A motor drives an acetal worm wheel through this piece, in a gearbox that must hold its load with the power off. Distances run along the motor shaft from the motor's face.
- Shaft: 2.3 mm across, 16 mm long; the motor's nose ends at 2.4 mm.
- Wheel: 38 teeth, module 0.7, 28 mm across, helix 4.8 degrees right-handed; axis at 17.0 mm, 17.5 mm to the side. One wheel turn takes 38 motor turns.
- Far end: ball bearing with a 3 mm bore, 3 mm wide, inner ring 4.3 mm across, starting at 26.0 mm.
- The piece goes in through a 10.1 mm hole, already on its shaft.
- 7,600 rpm, 15 mN m, peaks of 22; thrust 28 N both ways; grease.
- Make 120,000 a year.

A ratio of 38 on 38 teeth means one start. The centre distance leaves a pitch diameter of 8.4 mm, so the lead angle is atan(0.7 / 8.4) = 4.8 degrees, shallow enough for friction to hold the wheel. The thread is 9.8 mm across and passes the 10.1 mm hole.

At the worm's tips the wheel's rim spans about 12.2 mm. The thread is 13.5 mm long, from 9.7 to 23.2 mm, and covers it.

Free-cutting brass turns quickly and runs well against acetal. Bore, thread and bearing seat are cut in one chucking, because any runout between them would shake the mesh at 7,600 rpm.

The bore is 2.28 mm for a press on the shaft and 13 mm deep, more than the 11.3 mm of shaft that enters. A 4.2 mm neck ends in a shoulder that meets only the bearing's inner ring, and a 3 mm nose fills its width.

The part in build123d (millimetres):

```python
"""Worm."""

from functools import cache
from math import pi, radians, tan
from build123d import *

WORM_MODULE = 0.7
WORM_D = 8.4
WORM_BACKLASH = 0.06
WORM_LEAD = pi * WORM_MODULE
MOTOR_SHAFT_D = 2.3
WORM_HUB_D = 6.4
WORM_FROM = 5
WORM_TO = 18.5
WORM_NOSE = 21.3
WORM_L = 24.3
WORM_BORE_L = 13
NOSE_BEARING = (3, 7, 3)
CUT = Mode.SUBTRACT


def turned(*outline):
    """A body about z from its (radius, z) corners; a third number rounds that corner."""
    with BuildPart() as part:
        with BuildSketch(Plane.XZ) as section:
            Polygon(*[corner[:2] for corner in outline], align=None)
            for r, z, rounding in [corner for corner in outline if len(corner) == 3]:
                fillet(section.vertices().sort_by_distance((r, z))[0], rounding)
        revolve(axis=Axis.Z)
    return part.part


WORM_TIP_R, WORM_ROOT_R = WORM_D / 2 + WORM_MODULE, WORM_D / 2 - 1.25 * WORM_MODULE
WORM_GAP_ROOT = WORM_LEAD / 2 + WORM_BACKLASH - 2.5 * WORM_MODULE * tan(radians(20))  # width of the groove at its root
WORM_NECK_D = 4.2


@cache
def make_worm():
    """One start, right-handed; its grooves cross +x at whole multiples of the lead. z = 0 is the end toward the motor, 4.7 mm from the motor's face."""
    flank = (WORM_TIP_R + 0.1 - WORM_ROOT_R) * tan(radians(20))
    with BuildPart() as turn:
        with BuildSketch(Plane.XZ):
            Polygon((WORM_ROOT_R, -WORM_GAP_ROOT / 2), (WORM_TIP_R + 0.1, -WORM_GAP_ROOT / 2 - flank), (WORM_TIP_R + 0.1, WORM_GAP_ROOT / 2 + flank),
                    (WORM_ROOT_R, WORM_GAP_ROOT / 2), align=None)
        with BuildLine():
            Helix(WORM_LEAD, WORM_LEAD, WORM_ROOT_R)
        sweep(is_frenet=True)
    hub, nose = WORM_HUB_D / 2, NOSE_BEARING[0] / 2
    with BuildPart() as part:
        add(turned((0, 0), (hub - 0.3, 0), (hub, 0.3), (hub, WORM_FROM), (WORM_TIP_R, WORM_FROM), (WORM_TIP_R, WORM_TO), (WORM_NECK_D / 2, WORM_TO),
                   (WORM_NECK_D / 2, WORM_NOSE), (nose, WORM_NOSE), (nose, WORM_L - 0.3), (nose - 0.3, WORM_L), (0, WORM_L)))
        for k in range(int(WORM_FROM / WORM_LEAD) - 1, int(WORM_TO / WORM_LEAD) + 1):
            with Locations((0, 0, k * WORM_LEAD)):
                add(turn.part, mode=CUT)
        r = MOTOR_SHAFT_D / 2 - 0.01
        add(turned((0, 0), (r + 0.3, 0), (r, 0.3), (r, WORM_BORE_L), (0, WORM_BORE_L + 0.65)), mode=CUT)
    return part.part


result = make_worm()
```
